A small servo motor has to be bolted to a gearhead whose screw pattern does not match. This part joins them and keeps them in line. Datum: the gearhead's end face and axis.

- The gearhead has a 37.96 mm spigot, 3 mm long, and four M4 threads, 9 mm deep, on a 49 mm circle at 45°.
- The motor's face stands 8 mm from the datum. It has a 60 mm spigot, 2.5 mm long, and four 5.5 mm holes on a 75 mm circle at 45°.
- The motor's flange is 7 mm thick, and its M5 screws are put in from the motor's side.
- The motor's shaft passes through the middle, into a 28 mm hub that ends 0.5 mm past the datum.
- Peak motor torque is 4 Nm. The motor, about 3 kg, hangs free.
- The outline must stay within 76 mm square.
- 1,500 a year, in dust and splashes.

The distance between the faces fixes the thickness at 8 mm. The two screw circles leave room for both sets side by side, so the part can be a single plate, 72 mm square with chamfered corners. Aluminium 6061-T6 is ample for 4 Nm and a 3 kg motor.

A 38 mm bore centres it on the gearhead. A recess of 60.04 mm takes the motor's spigot; at 3 mm deep it leaves 0.5 mm beyond the spigot, so the flange seats first. Both are cut on one axis.

The gearhead screws have to vanish under the motor. They are countersunk M4 in the recess floor, which is 5 mm thick. Their 9.2 mm countersinks just fit between bore and recess, with 0.9 mm on either side. The motor's four M5 threads go right through the full thickness outside the recess, so 14 mm screws get 7 mm of thread.

Both joints are plain flat faces, and dry they would let water creep between them to the steel hub. So at assembly each gets a closed bead of anaerobic flange sealant, inside the M5 threads, since water can run down those. On the gearhead's side it runs on a 62 mm circle, between M4 holes and M5 threads. On the motor's side it goes round the root of the spigot: the counterbores for the motor's tie bolts begin 1.7 mm outside the spigot, and would break a bead laid farther out. The screws squeeze the sealant to a film, so the thickness stays 8 mm. It cures only against bare metal, so the plate's joint faces and recess stay unpainted, and the designers of motor and gearhead are asked to keep theirs bare too.

CAD program (FreeCAD, mm):

```python
"""Adapter plate."""

import math

import FreeCAD as App
import Part
from FreeCAD import Vector

SLIP = 0.04  # play of a spigot
CLEARANCE = {3: 3.4, 4: 4.5, 5: 5.5, 6: 6.6, 8: 9}

# gearhead
chamfer = 2.5
adapter_t = 8
adapter = 72
neck_spigot = (38, 3)
adapter_circle = 49
adapter_screw = (4, 12)

# motor
spigot, spigot_h, bolt_circle = 60, 2.5, 75  # IEC 60072 flange FF75


def polar(r, angle):
    return r * math.cos(math.radians(angle)), r * math.sin(math.radians(angle))


def circle_of(d, count, start=0):
    return [polar(d / 2, start + 360 * k / count) for k in range(count)]


def fourfold(quarter):
    return [(x * c - y * s, x * s + y * c) for c, s in ((1, 0), (0, 1), (-1, 0), (0, -1)) for x, y in quarter]


ADAPTER_FLOOR = adapter_t - spigot_h - 0.5

# both joint faces stay flat and unpainted: flange sealant closes them at assembly
h = adapter / 2
points = [Vector(x, y, 0) for x, y in fourfold([(h, h - chamfer), (h - chamfer, h)])]
plate = Part.Face(Part.makePolygon(points + points[:1])).extrude(Vector(0, 0, adapter_t))
upright = [e for e in plate.Edges if e.BoundBox.ZLength > adapter_t / 2]
plate = plate.makeFillet(1, upright)

plate = plate.cut(Part.makeCylinder(neck_spigot[0] / 2, adapter_t))
plate = plate.cut(Part.makeCylinder((spigot + SLIP) / 2, adapter_t - ADAPTER_FLOOR, Vector(0, 0, ADAPTER_FLOOR)))

# tapped M5 for the motor
for x, y in circle_of(bolt_circle, 4, 45):
    plate = plate.cut(Part.makeCylinder(5 / 2, adapter_t, Vector(x, y, 0)))

# countersunk at 90 degrees for the adapter screws
r = CLEARANCE[adapter_screw[0]] / 2
csk = 9.2
sink = csk / 2 - r
for x, y in circle_of(adapter_circle, 4, 45):
    plate = plate.cut(Part.makeCylinder(r, adapter_t, Vector(x, y, 0)))
    plate = plate.cut(Part.makeCone(r, csk / 2, sink, Vector(x, y, ADAPTER_FLOOR - sink)))

result = plate
Part.show(result)
```
